- Takes a small motor's torque to a crown gear that turns a drone's rotor, four times slower than the motor.
- Datum: the motor's front face, on its shaft. The shaft is plain, 1 mm in diameter and 5 mm long.
- The rotor axis crosses the shaft's line at a right angle, 10.4 mm from the face.
- Crown gear: acetal, 36 teeth, module 0.4, 20° pressure angle. Its teeth lie 2.1 to 3.2 mm from the face; the floor between them is 2.48 mm from the shaft's line.
- A wall in front of the motor ends 1.2 mm from the face, and the crown's hub begins 8.3 mm from it.
- Peak torque is 1.3 mN·m; speed is up to 50,000 rpm.
- A struck rotor should not strip the teeth.
- Dry running in moving air.
- 800,000 a year.

A quarter of 36 gives nine teeth. At the 1.8 mm pitch radius the peak tooth force is 1.3/1.8 = 0.72 N, small enough for plastic. PA6 runs quietly against acetal, and moulding suits 800,000 tiny gears a year.

So few teeth would be thin at the root, so the profile is shifted by 0.3 module to thicken them. The tips reach 2.28 mm from the axis and leave 0.2 mm over the crown's floor.

Only 1.1 mm of the length meshes, but the gear is 3 mm long to grip the shaft. The bore is 0.96 mm, a 0.04 mm press on a plain shaft, with a lead-in at the motor's end. The press as drawn won't save the teeth in a hard strike. In moist PA6 (1 GPa, yield 45 MPa), at a friction of 0.2, it slips at about 20 mN·m, but a tooth loaded near its tip yields at about 8. Before the gear is made, the bore must be opened to 1.02 mm from the motor's end and left at 0.96 mm over only the last 0.5 mm, to slip at about 4 mN·m, three times the peak; its slipping torque needs a test.

CAD program (CadQuery, mm):

```python
"""Pinion. Nine involute teeth, one of them toward -x. z = 0 is the end toward the motor, 1.6 mm from its face"""

import math
import cadquery as cq

PRESS = 0.04
MOTOR_SHAFT = 1
MODULE = 0.4
PINION_TEETH = 9
PRESSURE_ANGLE = 20
PINION_SHIFT = 0.3
PINION_PITCH_R = MODULE * PINION_TEETH / 2
PINION_BASE_R = PINION_PITCH_R * math.cos(math.radians(PRESSURE_ANGLE))
PINION_TIP_R = 2.28
PINION_ROOT_R = 1.4
PINION_L = 3


def tan(degrees):
    return math.tan(math.radians(degrees))


def involute(angle):
    return math.tan(angle) - angle


def pinion_half_tooth(r):
    """Half the angle of a pinion tooth at that radius, in radians."""
    thickness = MODULE * (math.pi / 2 + 2 * PINION_SHIFT * tan(PRESSURE_ANGLE))
    return thickness / (2 * PINION_PITCH_R) + involute(math.radians(PRESSURE_ANGLE)) - involute(math.acos(min(PINION_BASE_R / r, 1)))


def flank(r, side):
    return (-r * math.cos(pinion_half_tooth(r)), side * r * math.sin(pinion_half_tooth(r)))


radii = [PINION_BASE_R + (PINION_TIP_R - PINION_BASE_R) * f for f in (0, 0.1, 0.3, 0.6, 1)]
tooth = (
    cq.Workplane("XY")
    .moveTo(*flank(PINION_ROOT_R - 0.2, 1))
    .lineTo(*flank(radii[0], 1))
    .spline([flank(r, 1) for r in radii[1:]], includeCurrent=True)
    .lineTo(*flank(PINION_TIP_R, -1))
    .spline([flank(r, -1) for r in radii[-2::-1]], includeCurrent=True)
    .lineTo(*flank(PINION_ROOT_R - 0.2, -1))
    .close()
    .extrude(PINION_L)
)

pinion = cq.Workplane("XY").circle(PINION_ROOT_R).extrude(PINION_L)
for i in range(PINION_TEETH):
    pinion = pinion.union(tooth.rotate((0, 0, 0), (0, 0, 1), i * 360 / PINION_TEETH))

r = (MOTOR_SHAFT - PRESS) / 2
bore = (
    cq.Workplane("XZ")
    .polyline([(0, 0), (r + 0.2, 0), (r, 0.3), (r, PINION_L), (0, PINION_L)])
    .close()
    .revolve(360, (0, 0, 0), (0, 1, 0))
)

result = pinion.cut(bore)
```
